Four of these clamp a motor's two end shields over its frame, all aluminium. Take the head's seat in the rear shield as zero: it lies at the bottom of a 10.5 mm counterbore, 7 mm deep, which a flat cover closes. The way forward is a 6.6 mm hole. At 263 mm an M6 thread begins in the front shield, 19 mm deep. Aim for 8 kN of clamping each. The motor warms by up to 60 K in service and the joints must neither open nor overstrain anything. Dry, indoor air. That makes 8,000 a year.

The bolt must be 280 mm long: 263 mm to the thread and 17 mm in it, which is nearly three diameters in soft aluminium and stops 2 mm short of the bottom. At 8,000 a year I have it headed from 23MnB4 wire, thread rolled, hardened to class 8.8 and blackened.

Heat sets the strength. Aluminium outgrows steel by 11e-6 × 60 = 0.00066, which adds at most 136 MPa in the 5.4 mm shank, or 3.1 kN. With 8 kN of clamping, the thread's 20.1 mm² sees about 550 MPa, under the 640 MPa yield.

The shank stays at 5.4 mm, the size from which the M6 thread is rolled, so only the last 25 mm is worked. The head is 10 mm wide and 6 mm high with a 5 mm hexagon socket, and stays 1 mm below the shield's face. Its seat is the weak spot: 11.1 kN on 35 mm² presses the aluminium with 315 MPa, so settling must be tested.

CAD program (FreeCAD, mm):

```python
"""Tie bolt. The head's seat lies on z = 0, and the shank runs forward along -Z."""

import math

import FreeCAD as App
import Part
from FreeCAD import Vector

LEAD = 0.5  # lead-in chamfer
TIE_L, TIE_ROLLED, TIE_WIRE, TIE_HEAD, TIE_KEY = 280, 25, 5.4, (10, 6), (5, 3.3)  # head and socket as ISO 4762


def chamfered(corners):
    """(diameter, z) or (diameter, z, chamfer) corners as a list of points on the XZ plane."""
    flat = [Vector(c[0] / 2, 0, c[1]) for c in corners]
    points = []
    for i, (corner, p) in enumerate(zip(corners, flat)):
        near = (flat[i - 1], flat[(i + 1) % len(flat)])
        points += [p + (q - p).normalize() * corner[2] for q in near] if len(corner) > 2 else [p]
    return points


def half_section(corners):
    points = chamfered(corners)
    return Part.Face(Part.makePolygon(points + [points[0]]))


def tie_bolt_blank(tip):
    shank = [(tip, -TIE_L, LEAD), (tip, TIE_ROLLED - TIE_L), (TIE_WIRE, TIE_ROLLED - TIE_L)]
    return [(0, -TIE_L), *shank, (TIE_WIRE, 0, 0.3), (TIE_HEAD[0], 0, 0.3), (*TIE_HEAD, LEAD), (0, TIE_HEAD[1])]


def hexagon(across, z):
    radius = across / 2 / math.cos(math.radians(30))
    points = [
        Vector(radius * math.cos(math.radians(60 * i)), radius * math.sin(math.radians(60 * i)), z)
        for i in range(6)
    ]
    return Part.Face(Part.makePolygon(points + [points[0]]))


bolt = half_section(tie_bolt_blank(6)).revolve(Vector(0, 0, 0), Vector(0, 0, 1), 360)
bolt = bolt.cut(hexagon(TIE_KEY[0], TIE_HEAD[1]).extrude(Vector(0, 0, -TIE_KEY[1])))

result = bolt
Part.show(result)
```
